Background: a cart's battery rack weighs about 300 kg and hangs on four bolts below two girders. It has to hang lower than the girders themselves, to keep the battery's terminals away from the deck.

Requirements, from the bolt's axis and the girder's underside:
- Keep the rack's bearer 50 mm below the girder.
- The girder's flange is 15 mm thick with a 13.5 mm hole; its edge is 35 mm from the axis.
- The bearer is a channel, 80 mm wide with a 5 mm wall, and has the same hole.
- One M12 bolt of class 8.8 passes through and clamps everything with up to 40 kN.
- Driving and braking shake the rack sideways.
- Damp, oily dust from the floor.
- 160 pieces a year.

The bolt carries the rack's weight; this piece only has to stand the clamping force and keep the distance. A length of thick-walled S235 tube does that with two saw cuts and paint.

The length is the 50 mm asked for. The 14 mm bore slides over an M12 bolt with 2 mm to spare. The outside is 30 mm, which gives a ring of 553 mm². At 40 kN that is 72 MPa, low enough for the tube and for the channel's thin wall under it. The ring also reaches well past the 13.5 mm holes, so it bears on solid steel all round and gives the joint a broad foot against sideways shaking. It stays inside both the flange's edge and the channel's width.

CAD program (build123d, mm):

```python
"""Hanger spacer. z = 0 is its lower end, on the bearer; the girder's underside lies at z = 50."""

from build123d import *

HANGER_SPACER = (14, 30, 50)  # bore, outside and length: the rack hangs so low that 30 of air or more lie between the battery's live parts and the ribs under the deck's hatch, above it


def section(*corners, edge=0):
    """Half section of a round piece from (diameter, z) corners, anticlockwise; edge chamfers its square outer corners."""
    points, outline = [Vector(d / 2, z) for d, z in corners], []
    for before, point, after in zip(points[-1:] + points, points, points[1:] + points[:1]):
        come, go = point - before, after - point
        if edge and point.X > 0 and come.normalized().cross(go.normalized()).Z > 0.999:
            size = min(edge, 0.4 * come.length, 0.4 * go.length)
            outline += [point - come.normalized() * size, point + go.normalized() * size]
        else:
            outline.append(point)
    with BuildSketch(Plane.XZ) as half:
        Polygon(*outline, align=None)
    return half.sketch


def make_ring(bore, outside, height, edge=0):
    """A washer, bush, spacer, standoff or hollow pin."""
    with BuildPart() as ring:
        revolve(section((bore, 0), (outside, 0), (outside, height), (bore, height), edge=edge), Axis.Z)
    return ring.part


result = make_ring(*HANGER_SPACER)
```
